This is the fixed body of a unit that weighs the pull in a cord; we need three. The datum is its centre on the 4 mm base plate, with y along the cord.

Two 22 mm pulleys, 7 mm wide, turn on 3.98 mm pins at y = plus or minus 22, 18 mm up. With spacers of 7 mm diameter each group is 25.6 mm wide, and the pins hold 36.2 mm between head and clip. The cord enters low at one end and leaves rising 40 degrees at the other. At 135 N of pull the pins carry 185 and 245 N.

A load cell, 20 mm across, 10 along y and 22 high, stands in the centre with its underside 5 mm up and an M4 thread in it. It is pressed down with 270 N. A moving fork on the cell, 20 mm along y and 36 across, starts 26 mm up and must touch nothing. The plate has M4 threads at (8.5, 30) and (-8.5, -30), to be reached with the pulleys in place.

The two pins and the cell must stay square to each other or the reading drifts with the pull. I mill one stiff channel from aluminium bar instead of bending sheet, ream each pin's hole to 4 mm through both walls in one set-up, and anodise it with these holes plugged: the coating could take up the pins' 0.02 mm of play.

The channel is 70 x 36 x 32 mm and open at both ends for the cord. Walls of 5 mm leave a 26 mm gap, so the pulley groups drop in with 0.2 mm to spare on each side.

The floor is 6 mm thick, 1 mm under the pulleys' rims. A pocket 1 mm deep and 10.1 mm wide squares the cell. It is 25.4 mm long, so its milled corner radii lie clear of the cell's corners. A countersunk screw from below holds the cell and stays flush with the plate.

Notches 22 mm wide and 8 mm deep in both walls clear the moving fork by 1 mm at the sides and 2 mm below. The two plate screws sit crosswise beside the pulleys, where a key passes straight down.

CAD program (FreeCAD, mm):

```python
"""Force frame."""

import FreeCAD as App
import Part
from FreeCAD import Vector

LEAD_IN = 0.3
CLEAR = {2.5: 2.9, 4: 4.5, 8: 9.0}
SUNK_HEAD = 2.24  # ISO 10642 head over thread diameter
PEDESTAL_T = 4  # takes one diameter of M4 thread
SIDE_PITCH_R = 9
SENSING_PITCH_R = 13
AXLE_HOLE, AXLE_Z = 4, 22
FRAME_L = 70
FRAME_W = 36
FRAME_H = 32
FRAME_WALL = 5
FRAME_FLOOR = 6
NOTCH_W, NOTCH_DEPTH = 22, 8
FRAME_SCREW_AT = (8.5, 30)  # two screws, crosswise, that a key reaches from above beside the pulleys
SIDE_Y = SENSING_PITCH_R + SIDE_PITCH_R  # both legs of the cord stand upright
CELL_SEAT_L, CELL_SEAT_W, CELL_SEAT_DEPTH, CELL_SEAT_CORNER = 25.4, 10.1, 1, 2.6
FRAME_GAP = FRAME_W - 2 * FRAME_WALL
SIDES = (-1, 1)
FRAME_HOLES = [(s * FRAME_SCREW_AT[0], s * FRAME_SCREW_AT[1]) for s in SIDES]


def box(length, width, height, z):
    """A box centred on the Z axis, with its low side at z."""
    return Part.makeBox(length, width, height, Vector(-length / 2, -width / 2, z))


frame = box(FRAME_W, FRAME_L, FRAME_H, 0)
# the sensing fork passes through this notch without touching
frame = frame.cut(box(FRAME_W, NOTCH_W, 2 * NOTCH_DEPTH, FRAME_H - NOTCH_DEPTH))
for s in SIDES:
    y, z = s * SIDE_Y, AXLE_Z - PEDESTAL_T
    frame = frame.cut(Part.makeCylinder(AXLE_HOLE / 2, FRAME_W, Vector(-FRAME_W / 2, y, z), Vector(1, 0, 0)))
    frame = frame.cut(
        Part.makeCone(AXLE_HOLE / 2 + LEAD_IN, AXLE_HOLE / 2, LEAD_IN, Vector(FRAME_W / 2, y, z), Vector(-1, 0, 0))
    )
frame = frame.cut(box(FRAME_GAP, FRAME_L, FRAME_H, FRAME_FLOOR))

# seat that squares the load cell
seat = box(CELL_SEAT_L, CELL_SEAT_W, CELL_SEAT_DEPTH, FRAME_FLOOR - CELL_SEAT_DEPTH)
corners = [e for e in seat.Edges if e.BoundBox.ZLength > CELL_SEAT_DEPTH / 2]
frame = frame.cut(seat.makeFillet(CELL_SEAT_CORNER, corners))

# countersunk from below, 90 degrees
hole_r, head_r = CLEAR[4] / 2, SUNK_HEAD * 4 / 2
frame = frame.cut(Part.makeCylinder(hole_r, FRAME_FLOOR))
frame = frame.cut(Part.makeCone(head_r, hole_r, head_r - hole_r))
for x, y in FRAME_HOLES:
    frame = frame.cut(Part.makeCylinder(hole_r, FRAME_FLOOR, Vector(x, y, 0)))

result = frame
Part.show(result)
```
